- Closes the only dry room of an underwater robot, a box that holds its wiring board.
- The box is hard-anodised aluminium 6061-T6, 148 × 236 mm outside, with an opening of 116 × 204 mm. An O-ring lies in the box's own groove around the opening.
- Tapped M5 holes, from the middle of the top face: (±68.5, ±37.5), (±68.5, ±112.5) and (0, ±112.5).
- Load: 0.8 bar from outside at 8 m depth; before each dive the room is tested under vacuum.
- Clean water all round. The lid comes off for repairs.
- 60 a year.

Both water and vacuum press this lid onto its seal, so it needs stiffness and a flat face more than strength. A plain plate does that, because the groove is already in the box.

It is 6.35 mm 6061-T6, laser cut to the box's outline of 148 × 236 mm and drilled with ten 5.5 mm holes. The metal is the same as the box's, which avoids a galvanic pair in the water, and hard anodising protects it.

Taken as a plate supported round the opening, it sees about 0.56 × 0.078 MPa × 116² / 6.35² = 15 MPa. It dips about 0.08 mm in the middle and far less at the O-ring. Between screws up to 75 mm apart the thickness keeps the edge straight, so the cord is squeezed evenly. With no pocket or rib, the part needs no milling.

The model, in OpenSCAD:

```openscad
// Junction lid. Its underside is at z = 0, and the middle of the box's top face is at x = 0, y = -18.

$fn = 96;

T6 = 6.35;
SIDES = [1, -1];  // toward +x, toward -x
CLEAR_5 = 5.5;
ROOM_W = 116;
ROOM_L = 204;
ROOM_Y = -18;
ROOM_WALL = 16;
eps = 0.01;

ROOM_X = ROOM_W / 2 + ROOM_WALL;
ROOM_END = ROOM_L / 2 + ROOM_WALL;
ROOM_SCREWS = [
    for (p = [for (i = SIDES, j = [-3, -1, 1, 3]) [i, j], [0, -3], [0, 3]])
        [p[0] * (ROOM_X - 5.5), ROOM_Y + p[1] * (ROOM_END - 5.5) / 3]
];

// Round holes through a plate of thickness t.
module cut_holes(d, places, t) {
    for (p = places)
        translate([p[0], p[1], -eps])
            cylinder(d = d, h = t + 2 * eps);
}

module lid() {
    difference() {
        translate([-ROOM_X, ROOM_Y - ROOM_END, 0])
            cube([2 * ROOM_X, 2 * ROOM_END, T6]);
        cut_holes(CLEAR_5, ROOM_SCREWS, T6);
    }
}

lid();
```
